- Goes under the heads of four M2 screws that fasten a nylon link to a joint's output in a small surgical arm.
- The screws stand on a 21.5 mm circle, 90° apart; their heads are 3.8 mm across.
- The nylon floor is 4 mm thick, with an 8.3 mm hole in the middle. A 2.5 mm cable comes out there and bends aside.
- Slots for a cover begin 17.8 mm from the centre, and the cover leaves 5 mm of height for washer and heads.
- The joint turns with up to 4.8 N m and reverses often, so the screws must stay tight for years.
- Dry, under a cover. 80 a year.

Nylon creeps under small screw heads, and then the clamping force is lost. Four M2 heads bear on only about 30 mm². A single steel ring under all of them offers up to 380 mm², but at 1 mm thick it bends between the screws, which stand 17 mm apart round their circle, and most of the load stays near the heads. Reckoned as a beam on 4 mm of nylon (1,700 MPa), it lowers the highest pressure on the nylon to roughly a sixth.

It is cut from 1 mm stainless sheet, holes included, by laser. With the 2 mm screw heads on top it takes 3 mm of the 5 mm height.

The outside is 27 mm, well inside the cover's slots. The bore is 15 mm, wider than the hole below, so the cable has room to bend. It then crosses the ring with only 1.5 mm to spare under the cover and can touch both rims, so these are deburred after cutting and their edges broken by 0.2 mm. The 2.2 mm holes keep at least 1.6 mm of metal on either side.

One ring also replaces four tiny loose washers, which could fall into the joint.

CAD program (OpenSCAD, mm):

```openscad
// Link washer.

$fn = 96;

clear_2 = 2.2;  // clearance hole
out_bolts = [4, 21.5];  // count, across
bore = 15;
outside = 27;
thick = 1;
eps = 0.01;


module bolt_circle(bolts, first = 0) {
    for (k = [0 : bolts[0] - 1])
        rotate(first + 360 * k / bolts[0])
            translate([bolts[1] / 2, 0, 0])
                children();
}


module ring(bore, outside, width) {
    difference() {
        cylinder(d = outside, h = width);
        translate([0, 0, -eps])
            cylinder(d = bore, h = width + 2 * eps);
    }
}


difference() {
    ring(bore, outside, thick);
    bolt_circle(out_bolts, 30)
        translate([0, 0, -eps])
            cylinder(d = clear_2, h = thick + 2 * eps);
}
```
